A robot's harness rises through the middle of its turning base and twists there by ±165°. Its upper end has to be gripped on the axis by a piece that turns with the turret.

Datum: the turning axis, at the turret's deck.
- Two tapped M5 holes in the deck, 42 mm from the axis and 9 mm to either side of the radius.
- The deck has a 56 mm hole on the axis for the harness. The milled pad round it is 110 mm across.
- The harness is gripped by a split rubber grommet for a 30 mm hole, on the axis, 155 mm above the deck.
- Wires carry plugs, so they are laid in from the side and not threaded.
- The motor's body begins 45 mm from the axis on the side opposite the screws.
- Sideways pull at the grommet: up to 50 N.

Quantity: 300 a year.

The grip sits high above the deck and to one side of the screws, which a Z of bent sheet reaches in one piece. I take 3 mm mild steel, laser cut, bent twice and zinc plated.

The foot points away from the axis. Its upright stands 30 mm from the axis, 2 mm outside the 56 mm hole, so the harness has a clear way up. The top runs inward and ends 23 mm beyond the axis, well short of the motor.

The 30 mm hole has 8 mm of metal at each side in a 46 mm width. A 9 mm gap opens it toward the free end, where the wires slip in one by one before the grommet closes round them.

At the foot, 50 N × 155 mm is 7.8 N m on a 46 × 3 section, about 112 MPa. Inside bends are R3.

CAD program (CadQuery, mm):

```python
"""Upper twist bracket. The origin lies on the deck, midway between the screws; x points inward, and the turning axis stands at x = 42."""

import cadquery as cq

CLEARANCE = {3: 3.4, 4: 4.5, 5: 5.5, 6: 6.6, 8: 9, 10: 11, 12: 13.5}

BRACKET_HOLES = [(0, -9), (0, 9)]
TWIST_THICK = 3
TWIST_WIDTH = 46
TWIST_FOOT = (-7, 12)
TWIST_GROMMET = 30
TWIST_NOTCH = 9
UPPER_TWIST = (42, 155)


def twist_eye(x, low, high):
    """The grommet's hole, and the gap by which the wires are laid in."""
    return (
        cq.Workplane("XY", origin=(x, 0, low))
        .circle(TWIST_GROMMET / 2)
        .extrude(high - low)
        .moveTo(TWIST_WIDTH / 2, 0)
        .rect(TWIST_WIDTH, TWIST_NOTCH)
        .extrude(high - low)
    )


def twist_bracket(reach, height):
    (back, front), t, tip = TWIST_FOOT, TWIST_THICK, reach + TWIST_WIDTH / 2
    bracket = (
        cq.Workplane("XZ")
        .polyline([(back, 0), (front, 0), (front, height - t), (tip, height - t), (tip, height), (front - t, height), (front - t, t), (back, t)])
        .close()
        .extrude(TWIST_WIDTH / 2, both=True)
    )
    for x, z, radius in ((front - t, t, t), (front, 0, 2 * t), (front, height - t, t), (front - t, height, 2 * t)):
        bracket = bracket.edges(cq.selectors.NearestToPointSelector((x, 0, z))).fillet(radius)
    holes = cq.Workplane("XY").pushPoints(BRACKET_HOLES).circle(CLEARANCE[5] / 2).extrude(t)
    return bracket.cut(holes).cut(twist_eye(reach, height - t, height))


result = twist_bracket(*UPPER_TWIST)
```
